A ring magnet with four poles, 20 mm outside, 16.1 mm inside and 29 mm long, has to be carried on a thin motor shaft and needs a path for its flux inside. The magnet is brittle and will be glued on. The shaft has a 7 mm collar as a stop. For 10 mm in front of it the shaft measures 6.022 mm, within 0.003 mm either way; the next 19 mm are 5.98 mm. Torque is 0.1 N m at peak, at 4,650 rpm in both directions, in dry air. The part is pressed on from the front by hand press. 40,000 a year.

The flux decides the material: it has to be plain magnetic steel. Half of each pole, 6.3 mm of arc, sends its flux sideways through 5 mm of wall. At no more than 0.65 T from the magnet that stays under 0.82 T, far from saturation.

Loads are small, so free-cutting 11SMnPb30 serves, and it turns fast from bar. The sleeve is 16 mm across and 29 mm long, which leaves 0.05 mm all round for glue. Outside and bore are cut in one chucking, so the magnet runs true to the shaft.

The 6 mm bore slides over the thinner part of the shaft and grips only on the last 10 mm. With the bore 0.012 mm over size and the shaft at its smallest, 0.007 mm of interference is left, which still holds over 5 N m. Chamfers of 0.3 mm at both ends lead the shaft in and ease the magnet over the edge.

The part in build123d (millimetres):

```python
"""Rotor core."""

from build123d import *

LEAD_IN = 0.3
SHEET_T, SHEETS = 0.5, 54  # the motor's stator is stacked from these sheets and END_SHEETS more at each end; the solid core is as long as that stack
END_SHEETS = 2
STACK_L = (SHEETS + 2 * END_SHEETS) * SHEET_T
CORE_D = 16
ROTOR_SHAFT_D = 6
STANDING = (Align.CENTER, Align.CENTER, Align.MIN)

with BuildPart() as core:
    Cylinder(CORE_D / 2, STACK_L, align=STANDING)
    Hole(ROTOR_SHAFT_D / 2)
    chamfer(core.edges().filter_by(GeomType.CIRCLE), LEAD_IN)

result = core.part
```
